We need 2,000 walls a year, two to a robot, one shape for left and right. The wall joins two 3 mm decks and carries a gear motor on its inner face. Datum: the axle, x forward, y up.

The decks' facing surfaces are at y = -12 and y = 38. Each has an open edge notch 44 mm long centred at x = 40, and closed slots 3.3 mm wide with 8 mm of straight length at x = 6.5 and 100. Their rear edge is at x = -4.5, and they start to narrow at x = 115.

The gearbox covers x = -11.3 to 26.3. A 10 mm wheel neck at the origin and M3 screws at (20.5, ±8.75) pass through the wall, and a 4 mm peg at (11, 0) reaches 2 mm into it. A strap hook, 4 x 4.5 mm, stands 1.5 mm proud at (31.5, 0). A child may pull the wheel outward with 70 N.

Extruded acrylic, 3 mm thick and at most 3.15, always enters the 3.3 mm slots. Laser cutting gives every opening in one pass. The wall is annealed before it is cemented to the lower deck.

A 43.7 mm tongue fits the notch with 0.3 mm play and sets the wall's place lengthwise. The 8 mm tenons hold it sideways, one of them close to the axle where the pull comes. All end flush with the decks' outer faces. The wall stops at x = 115, where the decks narrow, and short ears stand behind their rear edge.

The neck's hole is 11.5 mm, so the wheel turns clear by 0.75 mm all round. A 9 x 14 mm window clears the hook.

The pull bends the wall by 70 x 12 x 38 / 50 = 638 N mm. If only the 19.8 mm of sheet left between the holes behind the gearbox carries it, the stress is 21 MPa.

The part in FreeCAD (millimetres):

```python
"""Side wall. Flat in XY, with the axle at the origin."""

import FreeCAD as App
import Part
from FreeCAD import Vector

SHEET = 3  # extruded acrylic, ISO 7823-2: 2.85 to 3.15
GROUND_GAP = 20
POST_L = 50
DECK_REAR = -4.5
DECK_NOSE = 140
NOSE_L = 25
CORNER_R = 1
WALL_REAR, WALL_FRONT = -9.5, DECK_NOSE - NOSE_L
NOTCH_X, NOTCH_L = 40, 44  # opening in each long edge of a deck
TAB_PLAY = 0.3
TONGUE_L = NOTCH_L - TAB_PLAY
TENON_L, TENON_XS = 8, (6.5, 100)  # in closed slots of both decks, the rear one by the axle
M3_CLEAR = 3.4
LOWER_TOP = GROUND_GAP + SHEET
AXLE_Z = 35
MOUNT_X, MOUNT_PITCH = 20.5, 17.5
PEG_X = 11
HOOK_X = 31.5
WINDOW_L, WINDOW_H = 9, 14  # clears the strap's hook
SHAFT_HOLE, PEG_HOLE = 11.5, 4.5  # the hub's neck passes through the first
MOTOR_SCREWS = [(MOUNT_X, side * MOUNT_PITCH / 2) for side in (-1, 1)]

middle = LOWER_TOP + POST_L / 2 - AXLE_Z


def plate(x_min, y_mid, length, height):
    return Part.makeBox(length, height, SHEET, Vector(x_min, y_mid - height / 2, 0))


def hole(x, y, diameter):
    return Part.makeCylinder(diameter / 2, SHEET, Vector(x, y, 0))


full_h = POST_L + 2 * SHEET
wall = plate(WALL_REAR, middle, WALL_FRONT - WALL_REAR, POST_L)
ears = plate(WALL_REAR, middle, DECK_REAR - TAB_PLAY - WALL_REAR, full_h)  # ears behind the decks
tongue = plate(NOTCH_X - TONGUE_L / 2, middle, TONGUE_L, full_h)
tenons = [plate(x - TENON_L / 2, middle, TENON_L, full_h) for x in TENON_XS]
wall = wall.multiFuse([ears, tongue] + tenons).removeSplitter()

rear_corners = [
    e for e in wall.Edges
    if abs(e.CenterOfMass.x - WALL_REAR) < 1e-4 and abs(e.CenterOfMass.z - SHEET / 2) < 1e-4
]
wall = wall.makeFillet(CORNER_R / 2, rear_corners)

openings = [
    plate(HOOK_X - WINDOW_L / 2, 0, WINDOW_L, WINDOW_H),
    hole(0, 0, SHAFT_HOLE),
    hole(PEG_X, 0, PEG_HOLE),
]
openings += [hole(x, y, M3_CLEAR) for x, y in MOTOR_SCREWS]
wall = wall.cut(openings)

result = wall
Part.show(result)
```
